In a robot vacuum's dust bin, air must go through the filter and not round it. This seal closes the gap behind the filter.
- The filter cassette is 120.8 × 30 mm; its pleats open over 110.4 × 24 mm, centred on the rear face.
- The bin's flat back wall lies 2.8 mm behind that face.
- Air flows from the filter to the wall's outlet, with up to 6 kPa across a clogged filter.
- The seal stays on the cassette when users lift it out.
- One per robot, 100,000 robots a year.

A flat frame of soft closed-cell foam fills an uneven gap with little force, so the filter still lifts out by hand. Open cells would let air through the frame itself. The frame is 4 mm thick and is squeezed to 2.8 mm, or 70% of its height, which leaves some reserve if cassette or wall is not quite flat. Suction pulls the filter toward the wall and only tightens the seal.

Outside it measures 118.8 × 30 mm, 1 mm short of the cassette at each end. The opening is 110.8 × 22 mm, which leaves a band 4 mm wide all round. That band covers 1 mm of the pleats above and below, a small loss of area for a land that does not fold over. Corners are rounded, 2 mm outside and 1.5 mm inside.

The shape is flat with straight edges, so it is cut from sheet on a steel-rule die. It is then glued to the cassette's rim, clear of the open pleats, and comes out with the filter.

The model, in build123d:

```python
"""Filter seal. Between the filter and the bin's back, so that no air goes round the filter."""

from build123d import *

DRAFT = 0.5
FILTER_SEAL_T = 4
FILTER_Z0 = 46
FILTER_Z1 = 76


def rect(x0, x1, y0, y1, r=0):
    with BuildSketch() as sketch:
        with Locations(((x0 + x1) / 2, (y0 + y1) / 2)):
            Rectangle(abs(x1 - x0), abs(y1 - y0))
        if r:
            fillet(sketch.vertices(), r)
    return sketch.face()


def pane(w, h, at=(0, 0), r=0):
    return rect(at[0] - w / 2, at[0] + w / 2, at[1] - h / 2, at[1] + h / 2, r)


def blank(outlines, z0, z1, draft=DRAFT, plane=Plane.XY):
    """Outlines extruded from z0 to z1, narrowing toward z1 by the draft; kept aside, to be trimmed before it is added or cut."""
    way, solids = UP if z1 > z0 else DOWN, []
    for outline in outlines if isinstance(outlines, list) else [outlines]:
        for solid in extrude(outline, abs(z1 - z0), dir=way, mode=Mode.PRIVATE).solids():
            sides = solid.faces().sort_by(Axis.Z)[1:-1]
            solids.append(plane.offset(z0) * (solid.draft(sides, Plane((0, 0, 0), z_dir=way), draft) if draft else solid))
    return Part(solids)


def pad(outlines, z0, z1, draft=DRAFT, plane=Plane.XY):
    add(blank(outlines, z0, z1, draft, plane))


UP = (0, 0, 1)
DOWN = (0, 0, -1)


def ring(outer, inner, thickness):
    with BuildPart() as part:
        pad(outer - inner, 0, thickness, 0)
    return part.part


FILTER_W = 120.8

height = FILTER_Z1 - FILTER_Z0

result = ring(pane(FILTER_W - 2, height, r=2), pane(FILTER_W - 10, height - 8, r=1.5), FILTER_SEAL_T)
```
